Each driven wheel of a small robot hangs from a vertical steering tube. This part joins tube, axle and drive shaft. Three are needed a year.

Datum: the floor point on the steering axis. Heights are from the floor.

- Tube: its end face is at 64 mm, with a 12 mm socket up to 86 mm, chamfered 0.5 mm at its mouth. A slit collar grips whatever enters, at any heading.
- Drive shaft: 6 mm, on the steering axis. Its 6 x 13 x 5 bearing has its lower face at 27 mm.
- Axle: level, at 40 mm, 12.03 mm in diameter and pressed in. Its 16 mm collar begins 8 mm from the steering axis and has a flat 6.5 mm below the axle's centre. A 7 mm cross hole, square to that flat, lets the drive shaft through.
- A bevel gear turns round the axle. Its teeth come within 6.7 mm of the steering axis, about 15 mm from the axle's centre.
- Load: 150 N upward, 20 mm to the side, with 25 N sideways at the floor.
- The bevel mesh must not change when the heading is set.

Putting the axle bore and the drive shaft's bearing seat in one piece keeps the bevel mesh while the heading is turned. I turn it from 6061 bar, then mill the flats and the axle's bore in one set-up, so they are square to each other.

The body is 18 mm in diameter, which leaves 2.5 mm round the 13 mm bearing seat. An 11.96 mm spigot, 21 mm long, enters the socket, and the shoulder at 64 mm carries the weight. A 7 mm bore clears the shaft.

On the wheel side a flat at 8 mm seats the axle's collar, and its lower ledge lies 0.1 mm under the collar's flat. Higher up, a notch at 5.8 mm clears the gear teeth by 0.9 mm.

The axle bore is the weakest place. The moment there is 150 x 20 + 25 x 40 = 4,000 N mm. The two side walls have a section modulus of about 80 mm³, so the bending stress is 50 MPa. The press fit adds more: 0.03 mm on 12 mm stretches the walls by about 0.25%, which is 0.0025 x 69,000 = 170 MPa. Together that is about 220 MPa, four fifths of the 276 MPa yield. It holds, but the interference must not grow.

The part in build123d (millimetres):

```python
"""Strut. Carries the axle and the pinion's bearing, so the gears keep their mesh as its heading is set. The weight rests on its shoulder."""

from build123d import *

LEAD = 0.5  # lead-in chamfer
EDGE = 0.3  # broken edge, and the bevel at the spigot's root
TIGHT = 0.008
SLIP = 0.04
SMALL = (6, 13, 5)
WHEEL_D = 80
AXLE_Z = WHEEL_D / 2
STRUT_D, STRUT_Z, STRUT_TOP, STRUT_FLAT, STRUT_BORE = 18, 27, 64, 8, 7
SPIGOT_D, SPIGOT_L = 12, 21  # on which the strut turns in its steering tube
NOTCH_X, NOTCH_Z, NOTCH_H = 5.8, 51, 11  # clears the gear's teeth
AXLE_D = 12
AXLE_FLAT = 6.5
UP = (0, 0, 1)
LEFT = (-1, 0, 0)
HANGING = (Align.CENTER, Align.CENTER, Align.MAX)
CUT = Mode.SUBTRACT


def at(x, y, z, way=UP):
    """A place whose z axis points out of the work."""
    return Location(Plane((x, y, z), z_dir=way))


def slab(x, y, z, mode=Mode.ADD):
    with Locations((sum(x) / 2, sum(y) / 2, sum(z) / 2)):
        Box(x[1] - x[0], y[1] - y[0], z[1] - z[0], mode=mode)


def drilled(places, d, depth):
    with Locations(*places):
        Cylinder(d / 2, depth, align=HANGING, mode=CUT)


def contour(profile):
    """(radius, z) of a turned profile given as (diameter, z) or (diameter, z, chamfer)."""
    points, out = [Vector(p[0] / 2, p[1]) for p in profile], []
    for k, p in enumerate(profile):
        here, neighbours = points[k], (points[k - 1], points[(k + 1) % len(points)])
        out += [here + (n - here).normalized() * p[2] for n in neighbours] if len(p) > 2 else [here]
    return [(round(p.X, 4), round(p.Y, 4)) for p in out]


def half_section(profile):
    with BuildSketch(Plane.XZ) as section:
        with BuildLine():
            Polyline(contour(profile), close=True)
        make_face()
    return section.sketch


SMALL_SEAT_D = SMALL[1] - TIGHT
STRUT = [
    (SMALL_SEAT_D, STRUT_Z, EDGE), (STRUT_D, STRUT_Z, LEAD), (STRUT_D, STRUT_TOP, EDGE), (SPIGOT_D - SLIP, STRUT_TOP, EDGE), (SPIGOT_D - SLIP, STRUT_TOP + SPIGOT_L, LEAD),
    (STRUT_BORE, STRUT_TOP + SPIGOT_L), (STRUT_BORE, STRUT_Z + SMALL[2] + 0.5), (11, STRUT_Z + SMALL[2] + 0.5), (11, STRUT_Z + SMALL[2]), (SMALL_SEAT_D, STRUT_Z + SMALL[2])]
LEDGE_Z = AXLE_Z - AXLE_FLAT - 0.1

r = STRUT_D / 2
with BuildPart() as part:
    revolve(half_section(STRUT), Axis.Z)
    slab((-r - 1, -STRUT_FLAT), (-r, r), (LEDGE_Z, NOTCH_Z), CUT)
    slab((-r - 1, -NOTCH_X), (-r, r), (NOTCH_Z, NOTCH_Z + NOTCH_H), CUT)
    drilled([at(-STRUT_D, 0, AXLE_Z, LEFT)], AXLE_D, 2 * STRUT_D)

result = part.part
```
